Closes the lower end of a gripper's air cylinder and stops the piston. Heights count from the upper face of the circlip that carries it.

- Cylinder: 78 mm mouth up to 1 mm, a ramp to 1.9 mm, then a 77 H8 seat up to 4.7 mm; O-ring 73 × 2
- Circlip: 78 × 2.5, with lugs reaching in to a 62.5 mm circle, and further when pliers close it
- Robot plate: flat, 4.5 mm below the datum
- Piston at rest: a flat underside 46 mm wide, 0.5 mm below the datum, widening at 45° to a rim 6.5 mm above it
- Load: 8 bar over the seat, 3,730 N, or the piston landing with 3,270 N
- It should be impossible to lock in upside down.
- 500 a year, 5 to 60 °C

The piston's stop lies below the circlip's upper face, so the cap is a bowl. Its dish is 6 mm deep with a 48 mm floor and 45° flanks that follow the piston. Its belly hangs 3.5 mm down, 1 mm clear of the robot plate. The belly narrows from 59 to 54 mm, which leaves room for the circlip's lugs as they are squeezed.

The floor is 3 mm thick. Taken as a flat plate on a 74 mm span at 8 bar, it would see about 150 MPa, which 6061-T6 carries. The shock of the landing piston is still to be tested. The cap is round throughout, so it is turned from bar.

The body is 76.9 mm wide, and its 73.8 mm groove squeezes the O-ring by 20%. A 77.9 mm flange at the lower edge fits only the mouth. With the cap upside down, the flange stops on the ramp and the cap covers the circlip's groove.

The model, in build123d:

```python
"""End cap."""

from build123d import *

EDGE = 0.3
RAMP_H = 0.9
CORD_GROOVE_W = 2.65
MOUTH_D = 78
CAP_BORE_D = 77
CAP_D, CAP_T = CAP_BORE_D - 0.1, 5.5
CAP_FLANGE_D, CAP_FLANGE_T = MOUTH_D - 0.1, 0.8  # upside down, the cap stops on it and covers the ring's groove
CAP_FLOOR_D, CAP_DISH_DEPTH = 48, 6
CAP_BELLY_D, CAP_BELLY_ROOT_D, CAP_BELLY_H = 54, 59, 3.5  # clears the ring's lugs when pliers close it
CAP_GROOVE_D = 73.8
CAP_GROOVE_Z = 1.85

r, flange, groove, top = CAP_D / 2, CAP_FLANGE_D / 2, CAP_GROOVE_D / 2, CAP_GROOVE_Z + CORD_GROOVE_W
floor = CAP_T - CAP_DISH_DEPTH
with BuildPart() as cap:
    with BuildSketch(Plane.XZ):
        Polygon(
            (0, -CAP_BELLY_H), (CAP_BELLY_D / 2, -CAP_BELLY_H), (CAP_BELLY_ROOT_D / 2, 0), (flange - EDGE, 0), (flange, EDGE),
            (flange, CAP_FLANGE_T), (r, CAP_FLANGE_T + RAMP_H), (r, CAP_GROOVE_Z), (groove, CAP_GROOVE_Z), (groove, top), (r, top),
            (r, CAP_T - EDGE), (r - EDGE, CAP_T), (CAP_FLOOR_D / 2 + CAP_DISH_DEPTH, CAP_T), (CAP_FLOOR_D / 2, floor), (0, floor), align=None)
    revolve(axis=Axis.Z)

result = cap.part
```
